An unmanned aircraft stands on four carbon tubes that end bare. Each needs a shoe.

- Tube: 16 mm outside, 14 mm inside, cut square.
- On the ground the tube leans 10.5 degrees from upright, so the shoe meets the ground at an angle.
- A hard landing puts 98 N on each, sometimes while sliding sideways.
- It must stay on in flight and when pulled out of grass, yet be replaceable by hand without tools.
- For transport the leg folds under a 35 mm boom, their axes 45 mm apart; the shoe may not touch it.
- Sun, rain, concrete and gravel.
- 400 a year, at low cost.

Grip, cushioning and a push-on fit all point to rubber, and EPDM stands sun and rain. At 400 a year a simple two-part mould pays for itself, since the shape is round and opens along its axis.

The bore is 15.4 mm, so it stretches by 0.6 mm over the tube and holds by friction along about 14 mm. A tapered mouth starts the tube.

The base is 32 mm across and narrows to 22 mm at the top, 20 mm up. Because the leg leans, the shoe lands on its rim, which is rounded to 4 mm so that it rolls rather than digs in. Under the tube's end the sole is 5 mm thick. There 98 N on the tube's 47 mm² ring is about 2 MPa on average. Folded, the base still clears the boom by 11.5 mm.

The part in build123d (millimetres):

```python
"""Foot."""

from math import atan2, cos, degrees, radians, sin, sqrt
from build123d import *

LEG_D = 16
FOOT_D, FOOT_TOP_D, FOOT_H, FOOT_EDGE, FOOT_SOLE = 32, 22, 20, 4, 5
UP = (0, 0, 1)
DOWN = (0, 0, -1)
BASED = (Align.CENTER, Align.CENTER, Align.MIN)
CUT = Mode.SUBTRACT


def polar(r, angle, centre=(0, 0)):
    return centre[0] + r * cos(radians(angle)), centre[1] + r * sin(radians(angle))


def facing(at, way):
    return Location(Plane(at, z_dir=way))


def rod(d, length, at, way=UP, mode=Mode.ADD):
    with Locations(facing(at, way)):
        Cylinder(d / 2, length, align=BASED, mode=mode)


def drill(d, depth, at, way=DOWN):
    rod(d, depth, at, way, CUT)


def countersink(d, at, way=DOWN):
    with Locations(facing(at, way)):
        Cone(d / 2, 0, d / 2, align=BASED, mode=CUT)


def disc(r, at=(0, 0), mode=Mode.ADD):
    with Locations(at):
        Circle(r, mode=mode)


def shape(points, mode=Mode.ADD):
    area = sum(a[0] * b[1] - a[1] * b[0] for a, b in zip(points, [*points[1:], points[0]]))
    Polygon(*(points if area > 0 else points[::-1]), align=None, mode=mode)


def tangent(point, r, side, centre=(0, 0)):
    """Where a line from the point touches the circle."""
    dx, dy = point[0] - centre[0], point[1] - centre[1]
    return polar(r, degrees(atan2(dy, dx) + side * atan2(sqrt(dx * dx + dy * dy - r * r), r)), centre)


with BuildPart() as foot:
    with BuildSketch(Plane.XZ):
        edge = (FOOT_D / 2 - FOOT_EDGE, FOOT_EDGE)
        shape([(0, 0), (edge[0], 0), tangent((FOOT_TOP_D / 2, FOOT_H), FOOT_EDGE, -1, edge), (FOOT_TOP_D / 2, FOOT_H), (0, FOOT_H)])
        disc(FOOT_EDGE, edge)
    revolve(axis=Axis.Z)
    drill(LEG_D - 0.6, FOOT_H, (0, 0, FOOT_SOLE), UP)
    countersink(LEG_D + 1, (0, 0, FOOT_H))

result = foot.part
```
